A fitting's M30 x 2 male thread carries this nut, which clamps a 19.05 mm tube with up to 950 N, turned by hand and then by wrench, in acid fumes up to 200 °C. Outward from the nut's rim in its set position, the thread ends at 18.1 mm in a funnel at 35° to the axis, 24.2 mm across at 16.5 mm, which must stop the nut 150° later; the tube's swollen end is a 45° cone, 21.83 mm across at 17.96 mm, to be touched 0.9 mm before this position. Two pawls at 154.5° and 334.5° on the nut, with inner faces at 15.7 mm radius and tips 1.1 mm below the rim, on a ring 2.7 mm below it, must swing 0.4 mm every 30°, first about 16° before the set position; the nut stays within 22 mm of the axis and 31 mm of its rim, and 40,000 are made yearly.

The tube has to be pressed inside the body's mouth, so the cone sits on a boss that starts 17.3 mm from the rim, short of the thread's end at 18.1 mm. The boss's 35° back fits the funnel and lands after 0.83 mm, which is 150°. The pressing cone stands at 35° against the tube's 45°, so its wide end bears first. The hole behind it is 19.4 mm, 0.35 mm over the tube.

PFA stands fumes and heat. The nut is injection moulded on a round, unscrewing core. The mould parts at 16.8 mm, just below the tops of the short ribs, and skirt and ribs are drafted both ways from there.

The skirt is up to 3.2 mm thick outside the thread. Its 24 ribs, eight of them full length, give hand and wrench a grip 39 mm across.

Twelve lugs reach out to 16.1 mm radius for the 0.4 mm swing. They are 1.3 mm high and stay 0.57 mm off the ring at the stop.

The model, in CadQuery:

```python
"""Union nut."""

import cadquery as cq
from math import cos, radians, sqrt, tan

TUBE_OD, TUBE_ID = 19.05, 15.9
BORE_R = TUBE_ID / 2
PRELOAD = 0.9  # the nut's travel from touching the seated tube to the click, for about 850 N
DRAFT = 0.5
SLOPE = tan(radians(DRAFT))
THREAD_D, PITCH = 30, 2  # M30 x 2, right-hand, eight turns engaged
THREAD_R = THREAD_D / 2
ROOT_R = 13.8
MOUTH_R = 12.1
FUNNEL_Z = 45
FUNNEL_ANGLE = 35
BLEND = 0.4  # inside corners
NOSE_Z, NOSE_LAND, NOSE_ANGLE = 47.5, 0.1, 45  # nose of the sleeve that swells the tube from inside; sizes in _Z are from the fitting's centre, the nut's rim being at NUT_Z
NOSE_R = BORE_R + NOSE_LAND
BITE_R = 10  # the nut presses here, where the nose is thick
BITE_Z = NOSE_Z - (BITE_R - NOSE_R) / tan(radians(NOSE_ANGLE))
BITE_WALL = sqrt(BITE_R**2 + (TUBE_OD / 2)**2 - BORE_R**2) - BITE_R
NUT_Z = 28.5
NUT_R, NUT_L, HOLE_R, HOLE_EDGE = 18.2, 24.7, 9.7, 0.3
RIM_R, RIM_BEVEL, FACE_R, FACE_BEVEL = 17.5, 0.7, 16.1, 1.4
RIBS, RIB_R, RIB_W, RIB_BEVEL, SHORT_RIB_L = 24, 19.5, 2.8, 0.6, 17.4
PARTING_H = SHORT_RIB_L - RIB_BEVEL  # skirt and ribs are drafted both ways from here
LUGS, LUG_R, LUG_W, LUG_H, LUG_START = 12, 16.1, 2, 1.3, 12
THREAD_LEAD_IN = 0.1
RESERVE = 150  # degrees of retightening between click and stop
BOSS_H = FUNNEL_Z + PITCH * RESERVE / 360 - NUT_Z
FLOOR_H = BOSS_H + (ROOT_R - MOUTH_R) / tan(radians(FUNNEL_ANGLE))
CONE_ANGLE = 35  # more acute than the nose, so that its wide end bears first
CONE_R = BITE_R + BITE_WALL / cos(radians(NOSE_ANGLE)) - (NUT_Z + BOSS_H + PRELOAD - BITE_Z) * tan(radians(NOSE_ANGLE))
CONE_H = BOSS_H + (CONE_R - HOLE_R) / tan(radians(CONE_ANGLE))


def turned(*points):
    """A round body from a half section through (radius, height) points."""
    return cq.Workplane("XZ").polyline(points).close().revolve(360, (0, 0, 0), (0, 1, 0))


def rib(length):
    """One grip rib of the nut, rooted in its skirt."""
    lower, upper = (
        cq.Workplane("XY", origin=(0, 0, PARTING_H))
        .moveTo((RIM_R + RIB_R) / 2, 0)
        .rect(RIB_R - RIM_R, RIB_W)
        .extrude(end - PARTING_H, taper=DRAFT)
        for end in (0, length)
    )
    bevel = (
        cq.Workplane("XZ")
        .polyline([
            (RIB_R + RIB_BEVEL, length - 2 * RIB_BEVEL),
            (RIB_R + RIB_BEVEL, length + RIB_BEVEL),
            (RIB_R - 2 * RIB_BEVEL, length + RIB_BEVEL),
        ])
        .close()
        .extrude(RIB_W, both=True)
    )
    return lower.union(upper).cut(bevel)


entry_r = HOLE_R + (NUT_L - CONE_H) * SLOPE
ribs = [rib(length) for length in (NUT_L, SHORT_RIB_L, SHORT_RIB_L)]
nut = turned(
    (THREAD_R + THREAD_LEAD_IN, 0), *((NUT_R - abs(h - PARTING_H) * SLOPE, h) for h in (0, PARTING_H, NUT_L)),
    (entry_r + HOLE_EDGE, NUT_L), (entry_r, NUT_L - HOLE_EDGE), (HOLE_R, CONE_H),  # hole for 3/4 in tube
    (CONE_R, BOSS_H), (MOUTH_R, BOSS_H), (ROOT_R, FLOOR_H),  # cone that presses the tube, and its boss
    (THREAD_R, FLOOR_H), (THREAD_R, THREAD_LEAD_IN),
)
nut = nut.edges().filter(lambda e: abs(e.Center().z - FLOOR_H) < 0.01).fillet(BLEND)

# One long rib, then two short ones, all round
for k in range(RIBS):
    nut = nut.union(ribs[k % len(ribs)].rotate((0, 0, 0), (0, 0, 1), k * 360 / RIBS))

# The bevels at rim and face run out through the ribs
for r, h, rise in ((RIM_R, 0, RIM_BEVEL), (FACE_R, NUT_L, -FACE_BEVEL)):
    nut = nut.cut(turned((r, h), (2 * RIB_R - r, h), (2 * RIB_R - r, h + 2 * rise)))

# Lugs click past the ring's pawls
lug_ring = cq.Workplane("XY").circle(LUG_R).circle(THREAD_R + THREAD_LEAD_IN).extrude(-LUG_H)
lugs = (
    cq.Workplane("XY")
    .polarArray(LUG_R, LUG_START, 360, LUGS)
    .rect(2 * LUG_W, LUG_W)
    .extrude(-LUG_H)
    .intersect(lug_ring)
)
nut = nut.union(lugs)

result = nut
```
